- Holds one end of a back pad on an exercise frame; two are used per frame, 200 mm apart.
- Datum: the front face and underside of a 38.1 mm square steel crossmember, whose corners are rounded to 3 mm.
- The pad's flat back lies in the plane of the underside. It reaches 98 mm in front of the front face.
- The pad has an M8 thread 31.9 mm in front of that face. Its screw comes from the side away from the pad and needs room for a key.
- The user's back pushes the pad against the bracket with 200 N at the screw.
- 6,000 a year, dry rooms.

The pad needs a flat seat level with the crossmember's underside, so a plain plate standing out from the front face is enough. It leaves the screw's head open to a key from behind.

I cut it by laser from 4.76 mm S355, 38.1 mm wide and 55 mm long, with 3 mm corner radii. The hole is 9 mm, a clearance for M8. It lies 31.9 mm from the welded end, which puts it 4.4 mm off the plate's middle, and 23 mm of plate remains beyond its centre to support the pad.

At the weld, 200 N x 31.9 mm = 6.4 N m. The corner radii leave 32.1 mm of the plate's end against the crossmember. The modulus there is 32.1 x 4.76² / 6 = 121 mm³, so the stress is 53 MPa.

The crossmember's rounded corner leaves a gap at the lower 3 mm of that end, and the back's push stretches this side. The plate therefore gets a fillet weld on top and a groove weld underneath, which fills the gap and is dressed flat for the pad.

The model, in FreeCAD:

```python
"""Pad bracket. Stands out from the crossmember, flush with its underside, so that the back pad is bolted along its middle.

The origin is the middle of the plate's underside, on which the pad lies; the welded end is at y = +27.5.
"""

import FreeCAD as App
import Part
from FreeCAD import Vector

TUBE = 38.1
WALL = 2.5  # of the crossmember, whose corner radius the plate shares
BORE_R = 0.5
TUBE_R = WALL + BORE_R
PLATE = 4.76  # 3/16 inch
PAD_W = 132
BACK_CLEAR = 4  # from the crossmember's rear face forward to the back pad's edge
BRACKET = 55
BOLT_HOLE = 9
BACK_Y = -BACK_CLEAR - PAD_W / 2
BRACKET_Y = -TUBE - BRACKET / 2
BRACKET_HOLE = BACK_Y - BRACKET_Y  # from the bracket's middle

plate = Part.makeBox(TUBE, BRACKET, PLATE, Vector(-TUBE / 2, -BRACKET / 2, 0))
corners = [e for e in plate.Edges if e.BoundBox.ZLength > PLATE / 2]
plate = plate.makeFillet(TUBE_R, corners)
hole = Part.makeCylinder(BOLT_HOLE / 2, PLATE + 2, Vector(0, BRACKET_HOLE, -1))

result = plate.cut(hole)
Part.show(result)
```
